- Gives a cabinet door something to shut against and its locks something to hook behind.
- Datum: cabinet front and floor plate; y runs back, z up; depth from the wall's outer face.
- Wall: 2 mm steel sheet. Corners of its door opening, as (y, z): (48, 35), (612, 35), (612, 985), (301, 985), (48, 732).
- Door: 2 mm sheet, flush with the wall, with a gap of 3 mm all round.
- Locks at y 105, z 140 and 660. Their closed tongues reach forward to y 50, with their near face 4.6 mm deep. Both sheets are painted.
- Hinge nuts on the wall's back: 8 mm across and 2 mm high, at y 627.5, z 130, 160, 860 and 890.
- The opening must stay as clear as possible for hands and tools.
- Load: the pull of two hand-turned locks.
- 300 a year, dry hall.

The door needs a continuous ledge just behind it. A flat ring of 2 mm DC01, TIG-welded to the back of the wall, puts that ledge exactly one sheet deep, so a 2 mm door closes flush.

The ring is 20 mm wide and follows the opening. Ten millimetres lie behind the wall, and ten show inside the opening. With the 3 mm gap, the door rests on 7 mm. The opening loses only 20 mm in width and height.

Ten millimetres of lap are too few for spot welds, which want about 17 in 2 mm sheet, and a ring that much wider would run into the hinge nuts. So the ring is welded from behind, along its outer edge: TIG fillets of 2 mm, 15 long and about 100 apart, one of them level with each lock and none within 20 mm of a nut.

Thickness is set by the locks. Wall and ring together are 4 mm, and the tongues pass at 4.6, which leaves 0.6 mm for the paint. At the front the ring reaches y 58, so each tongue hooks 8 mm behind it.

I cut the ring in one piece by laser. Separate strips would leave steps at the corners, and the door would rock on them. The laser leaves the inner edges sharp, and hands pass them: 0.3 mm is ground off all round, front and back, before painting. That takes 0.3 mm from the door's 7 mm of rest and from the tongues' 8 mm of hook. The program draws these edges square and gives the break as a note.

The part in CadQuery (millimetres):

```python
"""Door rebate. Welded behind the opening; the door shuts on it and the locks hook behind it.

y and z are the brief's. x starts at the cabinet's middle: the wall's outer face is at x -190, and depth runs toward +x.
"""

from math import sqrt
import cadquery as cq

CAB_W = 380
FRONT_H = 737
SHEET = 2
DOOR_Y = (48, 612)
DOOR_Z = (35, 985)
DOOR_DROP = 50
REBATE = 10

HALF = CAB_W / 2
EAVE = FRONT_H - SHEET * sqrt(2)  # height at which the underside of the cabinet's sloping desk meets the front


def door_outline(grow):
    (front, rear), (low, high), slope = (DOOR_Y[0] - grow, DOOR_Y[1] + grow), (DOOR_Z[0] - grow, DOOR_Z[1] + grow), EAVE - DOOR_DROP + grow * sqrt(2)
    return [(front, slope + front), (high - slope, high), (rear, high), (rear, low), (front, low)]


rebate = (
    cq.Workplane("YZ", origin=(-HALF + SHEET, 0, 0))
    .polyline(door_outline(REBATE)).close()
    .polyline(door_outline(-REBATE)).close()
    .extrude(SHEET)
)

result = rebate
```
